Under the shoulder of a robot arm, three pairs of greased gears stick out of the housing's flat underside. They need a cover that keeps grease in and hands out. Datum: the underside, with u rearward from the shoulder's axis and x to the side.

- Large gears: 76 mm across, at u = 99.3 and x = -77, 0 and 77.
- Small gears: 48 mm across, at u = 157.3 and the same x.
- The lowest gear and shaft faces are 20 mm below the underside.
- The underside is 240 mm wide. It has M5 threads only at u = 48, x = -85, 0 and 85; behind them the large gears run 1 mm apart, and between the small ones, where 29 mm are free, the housing's floor is 8 mm thick and would take an M5, but has none.
- A vertical plate at u = 200 closes the rear and reaches below the cover.
- When the arm is lowered, 29 mm are free under the housing.
- The outside is wiped down, so screw heads must not stand out.
- Five a year.

With all three screws along the front edge, the cover needs a stiff front and can be thin elsewhere. A folded sheet would need a separate bar there, so I mill the pan in one piece from 6061-T6 plate.

It is 28 mm deep with a 4 mm floor, which leaves 4 mm under the gears and about 1 mm of free height below. The front is a solid bar 19 mm wide, and the M5 screws pass through its full depth with countersunk heads. The side walls are 3.5 mm thick and clear the outer gears by 1.5 mm. The rear wall is 3 mm and stops 0.5 mm short of the vertical plate, so it closes the gap without being forced against it.

The pocket's corners have an 11 mm radius for a sturdy cutter, and the outer ones are rounded by 8 mm for wiping.

CAD program (build123d, mm):

```python
"""Shoulder pan."""

import math
from functools import cache
from build123d import *

def grid(us, vs):
    return [(u, v) for u in us for v in vs]


CLEARANCE = {3: 3.4, 4: 4.5, 5: 5.5, 6: 6.6, 8: 9, 10: 11, 12: 13.5, 16: 17.5}
CARRIAGE_HALF = 108
CARRIAGE_SIDE = 12
SHOULDER_REAR = 200
PAN_SCREWS, PAN_FRONT, PAN_DEPTH = grid((-85, 0, 85), [48]), 38, 28  # (x, u)
AXES = {"x": Vector(1, 0, 0), "y": Vector(0, 1, 0), "z": Vector(0, 0, 1)}
ORIGIN = [Location()]


def frame(origin, z_dir, x_dir=None):
    z_dir = Vector(z_dir).normalized()
    return Location(Plane(origin, x_dir=x_dir or ((0, 1, 0) if abs(z_dir.X) > 0.9 else Vector(1, 0, 0) - z_dir * z_dir.X), z_dir=z_dir))


def spots(normal, level, points=((0, 0),), centre=(0, 0)):
    """Places on the face that looks along normal ("+x" to "-z"); points give the other two coordinates, in order."""
    k = "xyz".index(normal[1])
    moved = [[u + centre[0], v + centre[1]] for u, v in points]
    return [frame((*p[:k], level, *p[k:]), AXES[normal[1]] * (1 if normal[0] == "+" else -1)) for p in moved]


def outline(*corners):
    """A sketch through corners (u, v), or (u, v, radius) where the corner is rounded."""
    ends = []
    for k, corner in enumerate(corners):
        here = Vector(corner[:2])
        back, on = ((Vector(corners[(k + step) % len(corners)][:2]) - here).normalized() for step in (-1, 1))
        radius, half = corner[2] if len(corner) > 2 else 0, math.acos(back.dot(on)) / 2
        reach = radius / math.tan(half)
        ends.append((here + back * reach, radius and here + (back + on).normalized() * (radius / math.sin(half) - radius), here + on * reach))
    with BuildSketch(mode=Mode.PRIVATE) as sketch:
        with BuildLine():
            for (start, middle, end), after in zip(ends, ends[1:] + ends[:1]):
                if middle:
                    ThreePointArc(start, middle, end)
                if (after[0] - end).length > 1e-6:
                    Line(end, after[0])
        make_face()
    return sketch.sketch


def rectangle(u0, u1, v0, v1, radius=0):
    return outline((u0, v0, radius), (u1, v0, radius), (u1, v1, radius), (u0, v1, radius))


def pad(axis, start, end, sketch, mode=Mode.ADD):
    """Extrudes a sketch along an axis; the sketch's u and v are the other two coordinates, in order."""
    plane = {"x": Plane.YZ.offset(start), "y": Plane.XZ.offset(-start), "z": Plane.XY.offset(start)}[axis]
    extrude(plane * sketch, amount=end - start, dir=AXES[axis], mode=mode)


def pocket(axis, start, end, sketch):
    pad(axis, start, end, sketch, Mode.SUBTRACT)


def broken(profile):
    """The corners (radius, z) of a profile of (diameter, z), or (diameter, z, chamfer)."""
    corners, out = [Vector(p[0] / 2, p[1]) for p in profile], []
    for k, p in enumerate(profile):
        beside = (corners[k - 1], corners[(k + 1) % len(corners)]) if len(p) > 2 else ()
        out += [corners[k] + (other - corners[k]).normalized() * p[2] for other in beside] or [corners[k]]
    return [(round(p.X, 4), round(p.Y, 4)) for p in out]


def turned(profile, places=ORIGIN, mode=Mode.ADD):
    """Revolves a profile about z, at each place."""
    with BuildPart(mode=Mode.PRIVATE) as body:
        with BuildSketch(Plane.XZ):
            Polygon(*broken(profile), align=None)
        revolve(axis=Axis.Z)
    with Locations(*places):
        add(body.part, mode=mode)


def hole(places, *steps):
    """Cuts a hole of (diameter, depth) steps at each place."""
    turned([(0, 0), *[(d, -depth) for d, depth in steps], *[(0, -steps[-1][1])] * bool(steps[-1][0])], places, Mode.SUBTRACT)


def countersunk(places, size, depth, sink=0):
    top = 2.24 * size + 2 * sink
    hole(places, (top, 0), (CLEARANCE[size], (top - CLEARANCE[size]) / 2), (CLEARANCE[size], depth))


@cache
def make_shoulder_pan():
    half = CARRIAGE_HALF + CARRIAGE_SIDE
    with BuildPart() as pan:
        pad("z", -PAN_DEPTH, 0, rectangle(-half, half, PAN_FRONT, SHOULDER_REAR - 0.5, 8))
        pocket("z", 4 - PAN_DEPTH, 0, rectangle(3.5 - half, half - 3.5, PAN_FRONT + 19, SHOULDER_REAR - 3.5, 11))
        countersunk(spots("-z", -PAN_DEPTH, PAN_SCREWS), 5, PAN_DEPTH)
    return pan.part


result = make_shoulder_pan()
```
